This piece joins the upper arm tube of a palletizing robot to the elbow joint's housing.

Take the mouth of the housing's socket as zero. The socket is 136 mm in diameter and 22 mm deep, in a neck of 150 mm. Ten radial holes for countersunk M5 screws pass its wall 8 mm inside the mouth, spaced 36°.

On the other side, the tube begins 14 mm from the mouth. Its end is turned to 113 mm over 76.5 mm, and its bore is 106.3. It has one 6 mm cross hole, 64 mm from its end, at an angle midway between two screws; this sets the two joints parallel to each other.

In a hard stop the connection bends with about 400 N m and twists with 100 N m. Two 4.5 mm wires and a thin cable run through the middle. The joint must come off for service; the tube need not. Yearly need: 200.

The two sides differ: one must come apart and the other may stay for good. So the housing side is a screwed spigot and the tube side a bonded sleeve, turned in one piece from thick-walled 6061-T6 tube.

The spigot is 135.94 mm, 0.06 under its socket, and 21.7 mm long, so the collar seats before the spigot touches bottom. Its wall is 13 mm for ten M5 threads. The worst screw carries about 4 x 400 / (10 x 0.136) = 1.2 kN.

The sleeve holds 76 mm of the tube, with 0.1 mm of play for adhesive. Bending presses the bond with 6 x 400,000 / (113 x 76²) = 3.7 MPa. A reamed hole 12 mm from the sleeve's mouth takes a 6 mm dowel, which sets the angle and backs up the bond.

Outside, a 150 mm collar meets the neck flush, then tapers to 130 mm. This leaves 8.4 mm of wall round the tube. The 104 mm bore passes the wires.

The model, in CadQuery:

```python
"""Upper cone."""

import cadquery as cq

SLIP = 0.06  # play of a spigot in its socket
LEAD_IN = 0.6  # chamfer on spigots, bores and shaft ends
UPPER_END = 113
TUBE_SEAT, BOND_LINE = 14, 0.1  # a tube ends so far from its cone's shoulder; play for the adhesive
LINK_PIN = 6
LINK_PIN_AT = 12
collar, taper, sleeve, length = 10, 45, 130, 90  # collar, end of the taper, sleeve diameter, length
neck = 150  # diameter of the output end and of the side port
spigot = 136  # coupling
spigot_l = 22
spigot_bore = 110
band = 16
radial = (5, 10)  # thread, count


def half_section(points):
    """(diameter, z) corners of a turned piece; a third number chamfers that corner."""
    corners = [cq.Vector(p[0] / 2, p[1]) for p in points]
    section = []
    for k, (p, corner) in enumerate(zip(points, corners)):
        neighbours = corners[k - 1], corners[(k + 1) % len(corners)]
        section += [corner + (n - corner).normalized() * p[2] for n in neighbours] if len(p) > 2 else [corner]
    return [(p.x, p.y) for p in section]


spigot_d, seat = spigot - SLIP, UPPER_END + BOND_LINE
bore = min(UPPER_END - 9, spigot_bore - 6)
points = [
    (spigot_bore, 0.3 - spigot_l, LEAD_IN),
    (spigot_d, 0.3 - spigot_l, LEAD_IN),
    (spigot_d, 0),
    (neck, 0, 0.3),
    (neck, collar),
    (sleeve, taper),
    (sleeve, length, 2),
    (seat, length, LEAD_IN),
    (seat, TUBE_SEAT),
    (bore, TUBE_SEAT),
    (bore, TUBE_SEAT - 4),
    (spigot_bore, -2),
]

piece = cq.Workplane("XZ").polyline(half_section(points)).close().revolve(360, (0, 0, 0), (0, 1, 0))

# radial screw holes through the spigot
thread, count = radial
screw_hole = (
    cq.Workplane("YZ", origin=(spigot_bore / 2 - 1, 0, -band / 2))
    .circle(thread / 2)
    .extrude((spigot - spigot_bore) / 2 + 1)
)
for k in range(count):
    piece = piece.cut(screw_hole.rotate((0, 0, 0), (0, 0, 1), (k + 0.5) * 360 / count))

# link pin hole through one side of the sleeve
pin_hole = (
    cq.Workplane("YZ", origin=(-sleeve / 2, 0, length - LINK_PIN_AT))
    .circle(LINK_PIN / 2)
    .extrude((sleeve - UPPER_END) / 2 + 0.5)
)

result = piece.cut(pin_hole)
```
